A 120 kg site machine hangs from one hook, and this part is the eye that the hook or a shackle pin of up to 20 mm goes through. It bridges two upright steel frame plates, 10 mm thick with inner faces 76 mm apart, whose top edges are 195 mm above the frame's underside; the eye's centre must be 185 mm above that underside and 8 mm to one side of the middle between the plates, over the centre of mass, and the part may rise to 230 mm. It must take 2,600 N straight up, outdoors, and 200 are needed a year.

The eye has to carry 2,600 N between two plates, slightly off centre. A flat piece of 6 mm S235, laser cut and welded to both plates, does this without machining.

The body is 76 mm wide, to fill the gap, and 28 mm high. Its top edge ends 2 mm below the plates' top edges. The 22 mm hole leaves play round a 20 mm pin. Round it rises a crown of 20 mm radius, centred 1 mm above the hole, so 10 mm of metal stands over the pin. Tearing out through two sections of 10 × 6 mm gives 2,600 / 120 = 22 MPa.

As a beam resting on the plates, the piece sees 2,600 × 30 × 46 / 76 = 47 N m. The strips above and below the hole then carry about 34 MPa, far below the steel's 235 MPa. The off-centre hole is cut in the same pass, so it costs nothing.

The part in CadQuery (millimetres):

```python
"""Lifting lug.

The origin is the eye's centre, on one face of the piece: x runs across the gap between the plates, y up and z through the thickness.
LUG_AT is the eye's place on the frame, from the middle of its underside: across the gap, along the plates and up.
"""

import cadquery as cq

FRAME_H = 195
WALL_X = 38
LUG_AT, LUG_T, LUG_R, LUG_HOLE = (-8, -31, 185), 6, 20, 22  # the lifting eye stands over the centre of mass

lug = (
    cq.Workplane("XY")
    .moveTo(-LUG_AT[0], -LUG_R)
    .rect(2 * WALL_X, FRAME_H - 2 - LUG_AT[2] + LUG_R, centered=(True, False))
    .extrude(LUG_T)
    .moveTo(0, 1)
    .circle(LUG_R)
    .extrude(LUG_T)
    .moveTo(0, 0)
    .circle(LUG_HOLE / 2)
    .cutBlind(LUG_T)
)

result = lug
```
